- Holds the stack of clean bowls above a dispenser, and lets staff see how many are left.
- Bowls: rim Ø200 mm, nesting up to 12 mm apart; at least 30 in a load, put in from above.
- The tube stands in a ring with a seat Ø240.6 mm, 10 mm deep. The seat's floor has an opening of Ø226 mm and lies 1,140 mm above the ground.
- The stack rests on a release mechanism whose top is 9 mm below that floor, so the tube carries no bowl weight, only side knocks.
- Four upright ribs inside centre the bowls on Ø204 mm. They are fixed to the tube's bore and need at least 10 mm of depth.
- Its top edge must stay below 1,700 mm from the ground for loading.
- Damp kitchen air, wiped with mild detergent.
- Needed: 100 a year.

Staff must see the stack, so the tube is clear acrylic. Extruded tube of Ø240 mm with a 4 mm wall is a stock kind of product, and only needs sawing to length and its edges cleaned.

At its nominal size, Ø240 drops into the Ø240.6 seat with 0.3 mm all round for silicone. But extruded tube can be 1% off, so up to Ø242.4, which is 1.8 mm too wide for that seat. So the ring's designer is asked to open the seat to Ø243. That leaves 0.3 mm all round the widest tube and 1.5 mm round a nominal one; the tube is centred over the opening, and silicone fills the gap. The bore of 232 mm leaves 14 mm between the wall and the Ø204 guide circle, enough for the ribs. The ribs' designer is asked to have them cut to the measured bore of each delivery, so that they still stand on Ø204.

Thirty bowls at 12 mm take 360 mm. The tube is 425 mm long. With the 9 mm below it, that holds 434 / 12 = 36 bowls, and the top edge comes to 1,565 mm, which staff can reach over. The wall only takes knocks, and the ribs stiffen it. There are no holes or steps, which could start cracks in acrylic.

CAD program (CadQuery, mm):

```python
"""Bowl tube. It stands upright along z; z = 0 is its lower edge, on the seat's floor, 1,140 mm above the ground."""

import cadquery as cq

d = 240
wall = 4
length = 425

tube = cq.Workplane("XY").circle(d / 2).circle(d / 2 - wall).extrude(length)

result = tube
```
